Link a lead screw nut, running inside a slide's beam, to the table above it. Sizes are from the screw's axis.
- Beam: 27 mm bore, 14 mm window in the top, 5 mm radii between them. The extrusion may be slightly bowed.
- Table: underside 20.5 mm up. Two M5 screws, 26 mm apart along the travel, come down from it and end 12 mm above the axis.
- Nut: 20 mm body with two flats 17 mm apart on the first 11 mm behind its shoulder; 40 mm long behind the shoulder in all. In front, an M16 x 1 nose 9 mm long takes a lock nut 2.5 mm thick and 19 mm across flats, tightened with a socket.
- The clear window is 272 mm long and the stroke 220 mm. This piece makes the end stops, and the nut must never touch.
- Thrust 100 N; in a stall, 540 N and 0.6 N m.

Window less stroke leaves 52 mm, so the rib is exactly that long and its ends are the stops. The nut's shoulder sits 16 mm toward the motor from the middle. The nose then ends 1 mm inside the rib's front end and the nut's tail 2 mm inside the back one.

The rib is 12.4 mm wide, 1.6 mm less than the window, to allow for bow. Its underside lies 10.5 mm up, 0.5 mm above the nut. In front it rises to 14 mm for the lock nut's socket.

A 6 mm wall with a 16.2 mm hole takes the nose. Its weakest section crosses the hole 7 mm above the axis, where a stall bends it by 540 x 7 / 78 mm³ = 48 MPa, low for 6061-T6. Radii of 5 mm lead the rib into the wall.

A pad 10 mm long lies 0.05 mm above the nut's flat and takes the torque. Everything is milled from one block, and the rib's top is faced last, to its height over the hole.

CAD program (CadQuery, mm):

```python
"""Nut carrier. Lies along z, the screw's axis, with y up and the motor toward +z; z = 0 is the rib's middle. The rib reaches up through the window to the table."""

import cadquery as cq

CLEARANCE = {3: 3.4, 4: 4.5, 16: 16.2}
HANGER_SCREW = (5, 12)
BEAM_SIZE = 38
WINDOW = 14  # the opening along its top
BORE = 27
THROAT_RADIUS = 5  # between bore and window
TABLE_GAP = 1.5
HANGER_THREAD = HANGER_SCREW[0]
HANGER_PITCH = 26
CARRIER_LENGTH = 52  # the rib's ends are the travel's stops
CARRIER_PLAY = 1.6  # covers the extrusion's tolerance and bow
NUT_SEAT, CARRIER_WALL, GUSSET_RADIUS = 16, 6, 5
RIB_UNDERSIDE, STOP_UNDERSIDE = 10.5, 14  # over the nut, and over the socket for its lock nut
KEY_LENGTH, KEY_PLAY = 10, 0.05  # a pad under the rib lies on the nut's flat and takes its torque
NUT_FLATS = 17
NOSE_THREAD = 16
TABLE_UNDERSIDE = BEAM_SIZE / 2 + TABLE_GAP
HANGERS = [-HANGER_PITCH / 2, HANGER_PITCH / 2]
RIB_WIDTH, WALL_FACE, KEY_UNDERSIDE = WINDOW - CARRIER_PLAY, NUT_SEAT + CARRIER_WALL, NUT_FLATS / 2 + KEY_PLAY


def keyhole(play, top, end):
    """The beam's bore and window, less the play, from -end to end: the bar that the nut carrier is cut from."""
    window = cq.Workplane("XY").center(0, top / 2).rect(WINDOW - play, top).extrude(end, both=True)
    return (
        cq.Workplane("XY")
        .circle((BORE - play) / 2)
        .extrude(end, both=True)
        .union(window)
        .edges("|Z")
        .filter(lambda e: 1 < e.Center().y < top - 1)
        .fillet(THROAT_RADIUS)
    )


end = CARRIER_LENGTH / 2
nut_space = (
    cq.Workplane("YZ")
    .polyline([
        (-BORE, -end), (RIB_UNDERSIDE, -end), (RIB_UNDERSIDE, NUT_SEAT - KEY_LENGTH), (KEY_UNDERSIDE, NUT_SEAT - KEY_LENGTH),
        (KEY_UNDERSIDE, NUT_SEAT), (-BORE, NUT_SEAT),
    ])
    .close()
    .extrude(BORE, both=True)
)
stop_space = (
    cq.Workplane("YZ")
    .polyline([(-BORE, WALL_FACE), (STOP_UNDERSIDE, WALL_FACE), (STOP_UNDERSIDE, end), (-BORE, end)])
    .close()
    .extrude(BORE, both=True)
)
rib_sides = (
    cq.Workplane("XZ")
    .pushPoints([(i * (RIB_WIDTH + BORE) / 2, NUT_SEAT - CARRIER_LENGTH / 2) for i in (-1, 1)])
    .rect(BORE, CARRIER_LENGTH)
    .extrude(-TABLE_UNDERSIDE)
    .edges("|Y")
    .fillet(GUSSET_RADIUS)
)
nose_hole = (
    cq.Workplane("XY")
    .workplane(offset=WALL_FACE)
    .circle(CLEARANCE[NOSE_THREAD] / 2)
    .extrude(-CARRIER_WALL)
)
hanger_holes = (
    cq.Workplane("XZ")
    .pushPoints([(0, z) for z in HANGERS])
    .circle(HANGER_THREAD / 2)
    .extrude(-TABLE_UNDERSIDE)
)

result = (
    keyhole(CARRIER_PLAY, TABLE_UNDERSIDE, end)
    .cut(nut_space)
    .cut(stop_space)
    .cut(rib_sides)
    .cut(nose_hole)
    .cut(hanger_holes)
)
```
